We need the hub half of a drone arm's hinge, 1,600 a year. Take the pin's axis as datum, x outward, z up, in mm.

It stands between two plates whose inner faces lie at z = -9 and 31 and which end at x = -8. The upper one has a notch, 21.4 wide and back to x = -46, through which the arm's tail swings up. The arm's head is 22 wide over its friction washers and turns on an 8 mm pin. On the +y side a 12.5 mm sleeve with a 12.7 hexagon head slides 0.4 to press the washers, and mustn't turn.

Open, the arm's 20 wide tail lies level at z = 19, back to x = -43. An M5 screw at x = -36.5 holds it, in an insert 8 across and 8 long. Folded 54° down, the head's heel stands upright at x = -7.5, from z = 0 to -8.5, and needs a stop.

A 16 x 8.4 plug passes through the back, in a 1 mm liner. Thrust is 56 N at x = 525; people lean on a folded arm's tip with 100 N.

Thrust puts 56 x 525 / 36.5 = 0.8 kN on the tail's seat, so I leave a solid back wall, 14 mm thick, with its top milled flat at z = 19. The insert goes into that wall, above a 21 x 13 mm way for the plug.

The folded arm is the harder case. The floor is 6 mm thick and ends at x = -7.5 as the stop, so 100 N on the tip acts over a lever of about 6 mm and loads the pin with some 9 kN. Half of that on the plain cheek, 8 mm thick, is about 70 MPa, which 6061-T6 carries. The sleeve's cheek is the weaker one: the load pushes toward the nose, where only 2.75 mm of metal stands before the 12.5 mm bore, 5.65 mm thick under the keyway. To tear out, the sleeve must shear two planes 3.3 mm long: 4500 / (2 x 3.3 x 5.65) is about 120 MPa, against some 160 MPa at yield. That holds, with about a third in hand.

The fork is milled from rectangular bar and anodised. Both pin holes are reamed in line before the slot parts the cheeks. The slot is 22.4 mm wide, with its 0.4 mm of play on the sleeve's side, where a shallow keyway holds the hexagon. Windows lighten the cheeks between four M3 threads above and four below.

CAD program (FreeCAD, mm):

```python
"""Fork."""

import math
import FreeCAD as App
import Part
from FreeCAD import Vector

LEAD_IN = 0.5
HUB_GAP = 40
HUB_FLAT = 172  # from the middle to the edge at an arm
PIN_RADIUS = 180
PIN_UP = 9
PIN_D = 8
THRUST_WASHER_T = 1.5
THRUST_RECESS = 0.5
HEAD_W = 20
FORK_W = 38.1
FORK_PLAY = 0.4  # all on the side of the pressure sleeve
FORK_INSIDE = HEAD_W + 2 * (THRUST_WASHER_T - THRUST_RECESS) + FORK_PLAY
PRESSURE_D = 12.5
PRESSURE_AF = 12.7
KEYWAY_BACK, KEYWAY_DEEP, KEYWAY_PLAY, KEYWAY_R = -8.5, 2, 0.1, 3.5
FORK_BACK, FORK_WALL = -44, -30
FORK_TOP = HUB_GAP - PIN_UP
FORK_SHOULDER = HUB_FLAT - PIN_RADIUS
FORK_FLOOR_T = 6
FORK_POCKET_R = 5
FORK_WINDOW_AT, FORK_WINDOW = (-20, 11), (18, 20)
FORK_SCREWS = [(x, y) for x in (-39, -13) for y in (-15.3, 15.3)]
FORK_THREAD_DEEP = 6.5
FORK_WAY, FORK_WAY_R, FORK_LEAD_Z = (21, 13), 3.5, 3.5  # lined, it passes the arm's XT60 plug
LAND_Z = 19  # the flat stop that thrust presses the tail on
LOCK_X = -36.5
KNUCKLE_R = 7.5
X, Y, Z = Vector(1, 0, 0), Vector(0, 1, 0), Vector(0, 0, 1)


def polar(radius, angle):
    return radius * math.cos(math.radians(angle)), radius * math.sin(math.radians(angle))


def rounded_box(length, width, height, corner, radius, axis):
    """Box with its four edges along the axis rounded."""
    box = Part.makeBox(length, width, height, corner)
    edges = [e for e in box.Edges if abs(e.tangentAt(e.FirstParameter).dot(axis)) > 0.9]
    return box.makeFillet(radius, edges)


def fork_cheek():
    """Side outline of the fork: flat on both plates, with a round nose about the pin."""
    corner = (FORK_SHOULDER, FORK_TOP)
    nose = polar(PIN_UP, math.degrees(math.atan2(corner[1], corner[0]) - math.acos(PIN_UP / math.hypot(*corner))))
    outline = [nose, corner, (FORK_BACK, FORK_TOP), (FORK_BACK, -PIN_UP), (0, -PIN_UP)]
    points = [Vector(x, -FORK_W / 2, z) for x, z in outline]
    edges = [Part.LineSegment(a, b).toShape() for a, b in zip(points, points[1:])]
    edges.append(Part.Arc(points[-1], Vector(PIN_UP, -FORK_W / 2, 0), points[0]).toShape())
    cheek = Part.Face(Part.Wire(edges)).extrude(Vector(0, FORK_W, 0))
    window = rounded_box(
        FORK_WINDOW[0], FORK_W + 2, FORK_WINDOW[1],
        Vector(FORK_WINDOW_AT[0] - FORK_WINDOW[0] / 2, -FORK_W / 2 - 1, FORK_WINDOW_AT[1] - FORK_WINDOW[1] / 2),
        FORK_POCKET_R, Y)
    return cheek.cut(window)


def fork_keyway():
    """Holds the pressure sleeve's hexagon, on the outside of the cheek at +y."""
    height = PRESSURE_AF + KEYWAY_PLAY
    return rounded_box(
        PIN_UP + KEYWAY_R + 1 - KEYWAY_BACK, KEYWAY_DEEP, height,
        Vector(KEYWAY_BACK, FORK_W / 2 - KEYWAY_DEEP, -height / 2),
        KEYWAY_R, Y)


def fork_way():
    return rounded_box(
        FORK_WALL + FORK_POCKET_R - FORK_BACK, FORK_WAY[0], FORK_WAY[1],
        Vector(FORK_BACK, -FORK_WAY[0] / 2, FORK_LEAD_Z - FORK_WAY[1] / 2),
        FORK_WAY_R, X)


inside, flare = FORK_INSIDE / 2, 2 * LEAD_IN
fork = fork_cheek()

slot = [(-KNUCKLE_R, inside), (PIN_UP - flare, inside), (PIN_UP + flare, inside + 2 * flare)]
points = [Vector(x, y + FORK_PLAY / 2, -HUB_GAP) for x, y in [(x, -y) for x, y in slot] + slot[::-1]]
fork = fork.cut(Part.Face(Part.makePolygon(points + points[:1])).extrude(Vector(0, 0, 2 * HUB_GAP)))

fork = fork.cut(rounded_box(
    -2 * FORK_WALL, FORK_INSIDE, HUB_GAP,
    Vector(FORK_WALL, FORK_PLAY / 2 - inside, FORK_FLOOR_T - PIN_UP),
    FORK_POCKET_R, Z))
fork = fork.cut(Part.makeBox(
    -3 * FORK_BACK, FORK_INSIDE, HUB_GAP,
    Vector(1.5 * FORK_BACK, FORK_PLAY / 2 - inside, LAND_Z)))
fork = fork.cut(fork_keyway())

outside = Vector(0, -FORK_W / 2, 0)
fork = fork.cut(Part.makeCylinder(PIN_D / 2, FORK_W / 2, outside, Y))
fork = fork.cut(Part.makeCone(PIN_D / 2 + LEAD_IN, PIN_D / 2, LEAD_IN, outside, Y))
fork = fork.cut(Part.makeCylinder(PRESSURE_D / 2, FORK_W, Vector(0, 0, 0), Y))

fork = fork.cut(fork_way())
fork = fork.cut(Part.makeCylinder(8 / 2, LAND_Z - FORK_LEAD_Z, Vector(LOCK_X, 0, FORK_LEAD_Z)))

for z in (FORK_TOP - FORK_THREAD_DEEP, -PIN_UP):
    for x, y in FORK_SCREWS:
        fork = fork.cut(Part.makeCylinder(3 / 2, FORK_THREAD_DEEP, Vector(x, y, z)))

result = fork.removeSplitter()
Part.show(result)
```
